- Hinge pin at the ankle of a small jumping robot; the technicians must be able to take it out and put it back.
- It passes through two side links with 2.03 mm holes. Their outer faces are 5.82 mm apart, their inner faces 3.4 mm.
- Between them turns the shin's eye, 3 mm wide, also with a 2.03 mm hole. It swings about 39°.
- Up to 66 N across the pin, in a jump.
- Must not work loose in a landing on foam.
- Lightly greased, indoors.
- 10 a year, two in each robot.

To slip through links and eye by hand, the shank is 1.98 mm in 2.03 mm holes. The eye loads it in the middle and the links hold it at both sides: about 33 N × 1.55 mm = 51 N mm, or 67 MPa. Aluminium 7075-T6 bears that several times over and is easy to turn.

One end has a 3.2 mm head, 0.7 mm thick and rounded. The other has a groove 1.5 mm in diameter for a stock E-clip, so the pin comes out without damage. The groove starts 6.02 mm below the head, which leaves 0.2 mm of play over the links. It lies outside them, where no bending reaches it.

The pin is turned from bar, with a 0.3 mm chamfer to find the holes, and left bare.

The model, in CadQuery:

```python
"""Ankle pin."""

import cadquery as cq

PIN = 2
SHANK_D, HEAD_D, HEAD_H, HEAD_R = 1.98, 3.2, 0.7, 0.5  # of the headed pins, which slip through fork and eye
CLIP_GROOVE = 1.5
CLIP_GROOVE_W = 0.5
CLIP_END = 1.4
LEAD_IN = 0.3  # chamfer at the end that enters the holes
EYE_W = 3
END_PLAY = 0.2
FORK = EYE_W / 2 + END_PLAY  # inner face of a fork, on which the eye runs in grease
LINK_T = 1.21  # they are of steel sheet, to be so slim and bear a landing, and they give the foot the mass that checks the pitch in flight
ANKLE_GRIP = 2 * (FORK + LINK_T)


def clip_groove(z):
    """From z upward."""
    return (
        cq.Workplane("XY", origin=(0, 0, z))
        .circle(PIN)
        .circle(CLIP_GROOVE / 2)
        .extrude(CLIP_GROOVE_W)
    )


grip = ANKLE_GRIP

head = cq.Workplane("XY").circle(HEAD_D / 2).extrude(HEAD_H).faces(">Z").edges().fillet(HEAD_R)

pin = (
    cq.Workplane("XY")
    .circle(SHANK_D / 2)
    .extrude(-(grip + END_PLAY + CLIP_END))
    .faces("<Z")
    .edges()
    .chamfer(LEAD_IN)
    .union(head)
    .cut(clip_groove(-grip - END_PLAY - CLIP_GROOVE_W))
)

result = pin
```
